This section of a 90 mm robot joint carries motor, brake and shaft bearing and joins them to the gear. Millimetres, z forward from its rear joint face.
- Rear neighbour: 90 outside, 70 bore. Four M3 screws on an 80 circle from 35° enter 5. A 2.5 dowel at radius 40, 270°, clocks it.
- Brake: 60 across, 30 bore, seated at z 1. Three M2.5 screws on 53 from 30° reach 4 further.
- Bearing 20 x 32 x 7, z 1 to 8, pushed 82 N either way.
- Stator 68 x 12 from z 9.5, end turns 64 across back to z 6. Its leads leave rearward at 90°. Its heat leaves through this part.
- Gear brim at z 28.5: twelve M3 screws on 84 from 0°, and four heads, 5.5 x 3, on 84 from 45°.
- Centring plate inside the brim face: 75.95 across, 2.47 thick.
- 1,500 a year.

Stator, bearing and gear must share one axis, and the stator's heat must get out, so I turn this from 6061-T6, mill it and anodise it. Skin, stator bore and the 76 mm pilot are cut in one chucking, and the bearing's seat in soft jaws on that skin.

A 4 mm partition carries brake and bearing. A 38 mm boss extends the seat to the bearing's full width with 3 mm of wall, and leaves room around it for the end turns. A 1 mm lip with a 29.5 mm bore stops the bearing forward, and the brake's body stops it rearward. The stator rests on a step of 1.5 mm.

A curved slot, 12 mm wide, lets the leads through. Four notches, 6.3 wide and 3.5 deep, clear the screw heads. They are open to the outside and leave 1 mm of wall to the pilot.

CAD program (CadQuery, mm):

```python
"""Front housing."""

from math import cos, dist, radians, sin
import cadquery as cq

BODY_D = 90
COVER_L, MIDDLE_L, FRONT_L = 10.5, 17.5, 28.5
Z_MIDDLE = COVER_L
Z_FRONT = Z_MIDDLE + MIDDLE_L
SEAM = 0.2
LEAD = 0.3
SLIP = 0.03
PITCH = {2: 0.4, 2.5: 0.45, 3: 0.5}  # ISO metric coarse
RUN_OUT = 3  # pitches of core hole under a blind thread
DOWEL_D = 2.5
DOWEL_IN = 4
DOWEL_TIGHT = DOWEL_D - 0.02


def polar(r, angle):
    return r * cos(radians(angle)), r * sin(radians(angle))


def bolt_circle(d, count, first=0):
    return [polar(d / 2, first + k * 360 / count) for k in range(count)]


MAIN_BEARING = (20, 32, 7)  # 6804
MIDDLE_BORE = 70
HOUSING_SCREWS = bolt_circle(80, 4, 35)
HOUSING_DOWEL = [polar(40, 270)]
WAY_ANGLE = 90
STATOR_D = 68
Z_STACK = 37.5
BRAKE_D = 60
BRAKE_SCREWS = bolt_circle(53, 3, 30)
Z_BRAKE_SEAT = 29
NOTCH_ANGLES, NOTCH_W, NOTCH_L, NOTCH_FROM, NOTCH_R = (45, 135, 225, 315), 6.3, 3.5, 39, 2.75
RING_CIRCLE = 84  # the size 20 hat reducer's fixed flange: 12 x M3 on 84
RING_HOLES = bolt_circle(RING_CIRCLE, 12)
RING_THREAD, HOUSING_THREAD = 8, 6.5
FRONT_SPIGOT_L, FRONT_WALL_T, LIP_D, LIP_T, BEARING_BOSS_D, STEP_D = 2, 4, 29.5, 1, 38, 65
PILOT_D, PLATE_SINK = 76, 2.5
LEAD_WAY, LEAD_WAY_END = (34.5, 12, 36), 11  # radius, width, arc
BRAKE_SEAT = Z_BRAKE_SEAT - Z_FRONT
BEARING_SEAT = BRAKE_SEAT + MAIN_BEARING[2]
BOSS_END = BEARING_SEAT + LIP_T
FRONT_OUTSIDE = [(MIDDLE_BORE - SLIP, -FRONT_SPIGOT_L, LEAD), (MIDDLE_BORE - SLIP, 0), (BODY_D, 0, SEAM), (BODY_D, FRONT_L, SEAM)]
FRONT_INSIDE = [(BRAKE_D, -FRONT_SPIGOT_L, LEAD), (BRAKE_D, BRAKE_SEAT), (MAIN_BEARING[1], BRAKE_SEAT, LEAD), (MAIN_BEARING[1], BEARING_SEAT),
                (LIP_D, BEARING_SEAT), (LIP_D, BOSS_END, SEAM), (STEP_D, BOSS_END), (STEP_D, Z_STACK - Z_FRONT), (STATOR_D, Z_STACK - Z_FRONT),
                (STATOR_D, FRONT_L - PLATE_SINK, LEAD), (PILOT_D, FRONT_L - PLATE_SINK), (PILOT_D, FRONT_L, LEAD)]
UP, DOWN = 1, -1


def half_section(outside, inside):
    """The corners of a turned section with their chamfers cut: the outside and the inside as (diameter, z), each from rear to front."""
    ring = [*outside, *inside[::-1]]
    cut = []
    for k, (d, z, *chamfer) in enumerate(ring):
        neighbours = [(p[0], p[1]) for p in (ring[k - 1], ring[(k + 1) % len(ring)])]
        shares = [chamfer[0] / dist((d / 2, z), (e / 2, w)) for e, w in neighbours] if chamfer else []
        cut += [(d + (e - d) * s, z + (w - z) * s) for (e, w), s in zip(neighbours, shares)] or [(d, z)]
    return [(d / 2, z) for d, z in cut]


def bore(places, z, way, d, depth):
    return cq.Workplane("XY", origin=(0, 0, z)).pushPoints(places).circle(d / 2).extrude(way * depth)


def tap(places, z, way, d, depth):
    """A blind thread with its core hole."""
    core = bore(places, z, way, d - PITCH[d], depth + RUN_OUT * PITCH[d])
    return bore(places, z, way, d, depth).union(core)


def kidney(r, width, arc, z, height):
    start, end = WAY_ANGLE - arc / 2, WAY_ANGLE + arc / 2
    inner, outer = r - width / 2, r + width / 2

    def tip(angle, side):
        x, y = polar(r, angle)
        dx, dy = polar(width / 2, angle + side * 90)
        return x + dx, y + dy

    return (
        cq.Workplane("XY", origin=(0, 0, z))
        .moveTo(*polar(inner, start))
        .threePointArc(polar(inner, WAY_ANGLE), polar(inner, end))
        .threePointArc(tip(end, 1), polar(outer, end))
        .threePointArc(polar(outer, WAY_ANGLE), polar(outer, start))
        .threePointArc(tip(start, -1), polar(inner, start))
        .close()
        .extrude(height)
    )


housing = (
    cq.Workplane("XZ")
    .polyline(half_section(FRONT_OUTSIDE, FRONT_INSIDE))
    .close()
    .revolve(360, (0, 0, 0), (0, 1, 0))
)

# room for the end turns
end_turns = (
    cq.Workplane("XY", origin=(0, 0, BRAKE_SEAT + FRONT_WALL_T))
    .circle(STEP_D / 2)
    .circle(BEARING_BOSS_D / 2)
    .extrude(BOSS_END - BRAKE_SEAT - FRONT_WALL_T)
)
housing = housing.cut(end_turns)
housing = housing.cut(kidney(*LEAD_WAY, -FRONT_SPIGOT_L, FRONT_SPIGOT_L + LEAD_WAY_END))

# they clear the heads of the reducer's own screws
notch = (
    cq.Workplane("XY", origin=(NOTCH_FROM + NOTCH_W, 0, FRONT_L - NOTCH_L))
    .box(2 * NOTCH_W, NOTCH_W, NOTCH_L, centered=(True, True, False))
    .edges("|Z")
    .fillet(NOTCH_R)
)
for angle in NOTCH_ANGLES:
    housing = housing.cut(notch.rotate((0, 0, 0), (0, 0, 1), angle))

housing = (
    housing
    .cut(tap(RING_HOLES, FRONT_L, DOWN, 3, RING_THREAD))
    .cut(tap(HOUSING_SCREWS, 0, UP, 3, HOUSING_THREAD))
    .cut(bore(BRAKE_SCREWS, BRAKE_SEAT, UP, 2.5, FRONT_WALL_T))
    .cut(bore(HOUSING_DOWEL, 0, UP, DOWEL_TIGHT, DOWEL_IN + 1))
)

result = housing
```
